This piece closes the drive end of a 1.5 kW servo motor, carries its front bearing and bolts to the machine. Datum: shaft axis and mounting face, z = 0, positive outward.

- Machine: pilot 95 h7, 3 mm high; four M6 screws on a 115 circle at 45°. No screw head may touch its face.
- Bearing: 62 × 16, front face at z = −5. A plate behind it takes three M4 screws from the front, radius 38, at 30°, 150° and 270°.
- A circlip reaches z = −3.5; a 42 × 5 lip seal may be added before it.
- Stator frame behind: 100 square, bore 88, corners notched from 33 off the axis. M5 threads at radius 52.5, at 57.5° and every quarter turn. A 1.5 O-ring lies 1.2 deep round the bore.
- Loads: 940 N radial and 240 N axial at the bearing; 14.7 N m from the frame.
- 6,000 a year.

Ribs, bosses and a deep hub in one piece, at 6,000 a year, call for an A380 die casting. The fits are then turned: the pilot, a 62 mm bearing seat and a 4 mm long spigot, 0.06 under the frame's bore.

The seat is 15.8 deep, so the 16 mm ring stands 0.2 proud and the plate clamps the ring, not the hub. The wall round it is about 4 mm, ample for 940 N. Twelve pockets in the front face leave a web of 3.5 to 4 mm, which keeps the casting even.

The body is 11 mm thick. Its corners are relieved to 4 mm, with 10 mm bosses under the mounting screws. M5 heads sink 5.5 mm and end 0.5 below the face. The lip seal's bore is 5 deep and stops at a 41 mm shoulder at z = −3, half a millimetre before the circlip. A flat land behind squeezes the O-ring by 20 %.

CAD program (CadQuery, mm):

```python
"""Front flange."""

from math import cos, radians, sin, tan
import cadquery as cq

SIDE = 100
HALF = SIDE / 2
NOTCH = 33  # corner notches for the mounting bolts begin this far from the middle
TIE_R, TIE_ANGLE = 52.5, 57.5  # four screw ports, a quarter turn apart
FRONT_BORE_D = 88
SPIGOT_PLAY = 0.06
STOCK, CAST_FILLET = 0.5, 0.8  # machining allowance on castings, and the radius at the floor of their pockets
LEAD_IN = 0.4
THREADS = {2.5: (2.05, 0.45, 2.9), 3: (2.5, 0.5, 3.4), 4: (3.3, 0.7, 4.5), 5: (4.2, 0.8, 5.5), 8: (6.8, 1.25, 9)}
FLANGE_T, CORNER_T, BOSS_T = 11, 4, 10
CORNER_D, CORNER_R = 130, 6
MOUNT_PCD, MOUNT_D, MOUNT_BOSS_D = 115, 7, 13
PILOT_D, PILOT_H, PILOT_PLAY = 95, 3, 0.02
FACE_Z = 2
GROOVE_R, GROOVE_Z = (43.5, 45.5), -4
POCKET_R, POCKET_Z, POCKET_RIB, POCKET_LAND, POCKETS = (26, 39.5), -1.5, 3, 14, 12
OIL_SEAL_D, OIL_SEAL_W = 42, 5  # seat for the optional 30 x 42 x 5 lip seal
OIL_STOP_D = 41  # its shoulder keeps that seal off the circlip
TIE_SINK_D, TIE_SINK_Z, TIE_BOSS_D = 9, -5.5, 12
CLAMP_R, CLAMP_ANGLE, CLAMP_SINK_D, CLAMP_SINK_Z, CLAMP_BOSS_D = 38, 30, 8.2, -4, 10.4
LAND_R, LIGHTENING_FROM, LIGHTENING_WALL, LIGHTENING_Z = 46.9, 16, 2, -4  # pockets cored outside the sealing land
FLANGE_SPIGOT_Z, FLANGE_HUB_R, FLANGE_RECESS_R, FLANGE_WEB_Z = -15, 35, 41.5, -5.5
FRONT_BEARING, FRONT_BEARING_Z = (30, 62, 16), -5  # 6206
COLLAR_Z = FRONT_BEARING_Z - FRONT_BEARING[2]
BEARING_NIP = 0.2  # the outer ring stands so far out of its seat, so that the retainer clamps the narrowest ring too
FLANGE_HUB_Z = COLLAR_Z + BEARING_NIP


def polar(r, angle):
    return r * cos(radians(angle)), r * sin(radians(angle))


def ring_of(r, count, start=0):
    return [polar(r, start + k * 360 / count) for k in range(count)]


def spokes(r, count, start=0):
    """Places on a ring, each turned to face outward."""
    angles = [start + k * 360 / count for k in range(count)]
    return [cq.Location(cq.Vector(*polar(r, a), 0), cq.Vector(0, 0, 1), a) for a in angles]


def lean(depth, angle):
    return depth * tan(radians(angle))


def level(z):
    return cq.Workplane("XY", origin=(0, 0, z))


TIES = ring_of(TIE_R, 4, TIE_ANGLE)
MOUNTS = ring_of(MOUNT_PCD / 2, 4, 45)
CLAMPS = ring_of(CLAMP_R, 3, CLAMP_ANGLE)


def turned(*points):
    """A closed outline of (radius, z), revolved about z."""
    return cq.Workplane("XZ").polyline(points).close().revolve(360, (0, 0, 0), (0, 1, 0))


def taper_pin(d, z0, z1, draft):
    """A cast boss or cored hole: d across at z0, narrowing toward z1."""
    return turned((0, z0), (d / 2, z0), (d / 2 - lean(abs(z1 - z0), draft), z1), (0, z1))


def copies(part, points):
    return cq.Workplane("XY").pushPoints(points).eachpoint(lambda loc: part.val().moved(loc))


def lightening(tie_boss_d):
    """Two pockets in the top side of the square, between the sealing land and the outer wall; they keep clear of a bolt's boss."""
    wide, tall = NOTCH - LIGHTENING_WALL - LIGHTENING_FROM, 20
    x, y = LIGHTENING_FROM + wide / 2, HALF - LIGHTENING_WALL - tall / 2
    return (
        cq.Sketch()
        .push([(-x, y), (x, y)])
        .rect(wide, tall)
        .reset()
        .circle(LAND_R, mode="s")
        .push([(TIES[0][0] + 5, TIES[0][1])])
        .rect(tie_boss_d + 10, 30, mode="s")
        .reset()
        .vertices()
        .fillet(1.2)
    )


def flange_casting():
    back, hub_end, spigot_end = -FLANGE_T - STOCK, FLANGE_HUB_Z - STOCK, FLANGE_SPIGOT_Z - STOCK
    # Twelve pockets between radial ribs
    pockets = (
        cq.Sketch()
        .circle(POCKET_R[1])
        .circle(POCKET_R[0], mode="s")
        .push(spokes(sum(POCKET_R) / 2, POCKETS))
        .rect(20, POCKET_RIB, mode="s")
        .reset()
        .push(spokes(sum(POCKET_R) / 2, len(CLAMPS), CLAMP_ANGLE))
        .rect(20, POCKET_LAND, mode="s")
        .reset()
        .vertices()
        .fillet(1.5)
    )
    face_pockets = (
        level(FACE_Z + STOCK)
        .placeSketch(pockets)
        .extrude(POCKET_Z - FACE_Z - STOCK, taper=5)
        .faces("<Z")
        .edges()
        .fillet(CAST_FILLET)
    )

    outline = cq.Sketch().rect(SIDE, SIDE).circle(CORNER_D / 2, mode="i").vertices().fillet(CORNER_R)
    casting = level(STOCK).placeSketch(outline).extrude(back - STOCK, taper=1)
    # Corners relieved from behind, round the bolt bosses
    relief = 24 + 2 * lean(FLANGE_T, 2)
    casting = casting.cut(
        level(-CORNER_T - FLANGE_T)
        .rarray(2 * (NOTCH + 12.3), 2 * (NOTCH + 12.3), 2, 2)
        .rect(relief, relief)
        .extrude(FLANGE_T, taper=2)
    )
    casting = casting.union(copies(taper_pin(MOUNT_BOSS_D, 1 - CORNER_T, -BOSS_T, 2), MOUNTS))
    casting = casting.union(
        level(1 - CORNER_T)
        .rarray(2 * (NOTCH + 4), 2 * (NOTCH + 4), 2, 2)
        .rect(10, 10)
        .extrude(CORNER_T - 1 - BOSS_T, taper=2)
    )
    casting = casting.union(copies(taper_pin(TIE_BOSS_D - 1.2, 1 - CORNER_T, back, 1), TIES))
    # Pilot, spigot and bearing hub
    clamp_bosses = (
        cq.Sketch()
        .push(spokes(CLAMP_R, len(CLAMPS), CLAMP_ANGLE))
        .rect(CLAMP_BOSS_D - 0.4, CLAMP_BOSS_D - 2)
        .reset()
        .vertices()
        .fillet(1.2)
    )
    casting = (
        casting
        .union(turned((0, 0), (PILOT_D / 2 + STOCK + 0.1, 0), (PILOT_D / 2 + STOCK, PILOT_H + STOCK), (GROOVE_R[1] - 1, PILOT_H + STOCK),
                      (GROOVE_R[1] - 1, FACE_Z + STOCK), (0, FACE_Z + STOCK)))
        .union(taper_pin(FRONT_BORE_D + 2 * STOCK + 0.3, back, spigot_end, 2))
        .cut(turned((GROOVE_R[0] + 0.2, GROOVE_Z), (GROOVE_R[1] - 0.2, GROOVE_Z), (GROOVE_R[1], PILOT_H + 1), (GROOVE_R[0], PILOT_H + 1)))
        .cut(taper_pin(2 * FLANGE_RECESS_R, spigot_end, FLANGE_WEB_Z, 3))
        .union(taper_pin(2 * FLANGE_HUB_R + 1, FLANGE_WEB_Z, hub_end, 2))
        .union(level(FLANGE_WEB_Z).placeSketch(clamp_bosses).extrude(hub_end - FLANGE_WEB_Z, taper=2))
        .cut(turned((0, PILOT_H), (OIL_STOP_D / 2 - STOCK + 0.1, PILOT_H), (OIL_STOP_D / 2 - STOCK - 0.2, FRONT_BEARING_Z - STOCK),
                    (FRONT_BEARING[1] / 2 - STOCK - 0.4, FRONT_BEARING_Z - STOCK), (FRONT_BEARING[1] / 2 - STOCK + 0.1, hub_end), (0, hub_end)))
        .cut(face_pockets)
    )
    # Cored from behind: pockets beside the corners
    cores = level(back).placeSketch(lightening(TIE_BOSS_D)).extrude(LIGHTENING_Z - back, taper=2.5)
    for k in range(4):
        casting = casting.cut(cores.rotate((0, 0, 0), (0, 0, 1), 90 * k))
    return casting


seal_r, stop_r, seat_r, bosses = OIL_SEAL_D / 2, OIL_STOP_D / 2, FRONT_BEARING[1] / 2, CLAMP_R + CLAMP_BOSS_D / 2
pilot = (PILOT_D - PILOT_PLAY) / 2
spigot = (FRONT_BORE_D - SPIGOT_PLAY) / 2
flange = (
    flange_casting()
    .cut(turned((SIDE, 0), (pilot, 0), (pilot, PILOT_H - LEAD_IN), (pilot - LEAD_IN, PILOT_H), (GROOVE_R[1] - 1, PILOT_H),
                (GROOVE_R[1] - 1, FACE_Z), (0, FACE_Z), (0, 5), (SIDE, 5)))
    .cut(turned((SIDE, -FLANGE_T), (spigot, -FLANGE_T), (spigot, FLANGE_SPIGOT_Z + LEAD_IN), (spigot - LEAD_IN, FLANGE_SPIGOT_Z),
                (bosses, FLANGE_SPIGOT_Z), (bosses, FLANGE_HUB_Z), (0, FLANGE_HUB_Z), (0, COLLAR_Z - 1), (SIDE, COLLAR_Z - 1)))
    .cut(turned((0, FACE_Z), (seal_r, FACE_Z), (seal_r, FACE_Z - OIL_SEAL_W), (stop_r, FACE_Z - OIL_SEAL_W), (stop_r, FRONT_BEARING_Z),
                (seat_r, FRONT_BEARING_Z), (seat_r, FLANGE_HUB_Z + LEAD_IN), (seat_r + LEAD_IN, FLANGE_HUB_Z), (0, FLANGE_HUB_Z)))
    .copyWorkplane(level(0))
    .pushPoints(MOUNTS)
    .hole(MOUNT_D)
    .copyWorkplane(level(0))
    .pushPoints(TIES)
    .cboreHole(THREADS[5][2], TIE_SINK_D, -TIE_SINK_Z)
    .copyWorkplane(level(FACE_Z))
    .pushPoints(CLAMPS)
    .cboreHole(THREADS[4][2], CLAMP_SINK_D, FACE_Z - CLAMP_SINK_Z)
)

result = flange
```
